- Lower half of the slider that shuts a toy gripper. It runs under the gripper's trough and drives two links.
- Heights are from the syringe's axis; x is from the middle.
- Trough: 22 mm wide, its underside at −9.3 mm. Travel along it: 24.5 mm.
- Links: one at x = ±15.5 each, between 0 and −4.3 mm, with eyes bored 4.85 mm. They must turn freely.
- Upper half: its plate starts at +0.25 mm, with recesses 4.8 mm across up to +3.2 mm over the links' centres. Two 2.3 × 8 mm screws come down there, with their heads' seats at +4.8 mm.
- A plunger in the upper half pushes with up to 30 N, which puts 19 N on each link.
- 50,000 a year, put together by hand.

The two halves have to enclose the trough and carry the links between them. I make the lower one an ABS plate, 43 × 12 mm and 1.8 mm thick, that passes 0.25 mm under the trough.

Two walls beside the trough keep the slider straight. They stand 22.25 mm apart and are 19 mm long, longer than the plate, because a short guide would cock when one link pushes back harder.

Each link turns on a 4.6 mm post, with 0.25 mm of play. A shoulder under it ends at −4.55 mm, so the link has 0.25 mm below it as well. The post rises to +3.2 mm and meets the upper half's recess: the screw tightens post against plate and can't pinch the link. The screw cuts its thread down the middle of the post. The shoulders are hollow from below, which avoids thick lumps.

The model, in FreeCAD:

```python
"""Slider bottom."""

import FreeCAD as App
import Part
from FreeCAD import Vector
from math import radians, tan

DRAFT = 1.0
RIB_DRAFT = 0.6  # thin walls, ribs and bores
WALL = 1.6
PLAY = 0.25  # running fits
LEAD = 0.4  # lead-in chamfers
PILOT_D = 1.8
BOSS_D = 4.6
TROUGH_W = 22
TROUGH_D = 9.3
SLIDER_X = 15.5
SLIDER_L = 12
SLIDER_T = 1.8
SLIDER_GUIDE = 14
SLIDER_POST_Z = 3.2
LINK_T = 4.3
LINK_EYE_D = 8.2
SLIDER_FLOOR = -TROUGH_D - PLAY


def oblong(x0, x1, y0, y1, z, r=0):
    if not r:
        return Part.makePolygon([
            Vector(x0, y0, z), Vector(x1, y0, z), Vector(x1, y1, z), Vector(x0, y1, z), Vector(x0, y0, z),
        ])
    corners = [(x1 - r, y0 + r, 270), (x1 - r, y1 - r, 0), (x0 + r, y1 - r, 90), (x0 + r, y0 + r, 180)]
    arcs = [Part.makeCircle(r, Vector(x, y, z), Vector(0, 0, 1), a, a + 90) for x, y, a in corners]
    edges = []
    for arc, following in zip(arcs, arcs[1:] + arcs[:1]):
        start = arc.valueAt(arc.LastParameter)
        end = following.valueAt(following.FirstParameter)
        edges += [arc, Part.makeLine(start, end)]
    return Part.Wire(edges)


def disc(d, x, z0, z1, taper=DRAFT):
    """A round feature from z0 up to z1; it narrows by the draft on its way."""
    height = z1 - z0
    return Part.makeCone(d / 2, d / 2 - height * tan(radians(taper)), height, Vector(x, 0, z0))


def rise(x0, x1, y0, y1, z0, z1, r=0, taper=DRAFT):
    """An oblong from z0 to z1, up or down; it narrows by the draft on its way."""
    inset = abs(z1 - z0) * tan(radians(taper))
    near = oblong(x0, x1, y0, y1, z0, r)
    far = oblong(x0 + inset, x1 - inset, y0 + inset, y1 - inset, z1, r - inset if r else 0)
    return Part.makeLoft([near, far], True, True)


def bore(d, x, z0, z1, taper=0):
    """A hole that is entered from above at z0, with a lead-in, and has its size at z1."""
    mouth = d / 2 + (z0 - z1) * tan(radians(taper))
    hole = Part.makeCone(d / 2, mouth, z0 - LEAD - z1, Vector(x, 0, z1))
    lead_in = Part.makeCone(mouth, mouth + LEAD, LEAD, Vector(x, 0, z0 - LEAD))
    return hole.fuse(lead_in)


def make_slider_bottom():
    bottom, ledge, guide = SLIDER_FLOOR - SLIDER_T, -LINK_T - PLAY, TROUGH_W / 2 + PLAY / 2
    end = SLIDER_X + SLIDER_L / 2
    slider = rise(-end, end, -SLIDER_L / 2, SLIDER_L / 2, bottom, SLIDER_FLOOR, SLIDER_L / 2 - 0.5)
    slider = slider.fuse(rise(-guide - WALL, guide + WALL, 1 - SLIDER_L / 2, SLIDER_GUIDE, bottom, ledge))
    # posts for the links' eyes, on hollow shoulders
    for x in (-SLIDER_X, SLIDER_X):
        slider = slider.fuse(disc(LINK_EYE_D, x, SLIDER_FLOOR, ledge))
        slider = slider.fuse(disc(BOSS_D, x, ledge, SLIDER_POST_Z, RIB_DRAFT))
        slider = slider.cut(disc(LINK_EYE_D - 2 * WALL, x, bottom, ledge - WALL))
        slider = slider.cut(bore(PILOT_D - 0.1, x, SLIDER_POST_Z, ledge - WALL, RIB_DRAFT))
    trough = rise(
        -guide - 0.05, guide + 0.05, -SLIDER_L, 2 * SLIDER_GUIDE, ledge, SLIDER_FLOOR, taper=RIB_DRAFT
    )
    return slider.cut(trough).removeSplitter()


result = make_slider_bottom()
Part.show(result)
```
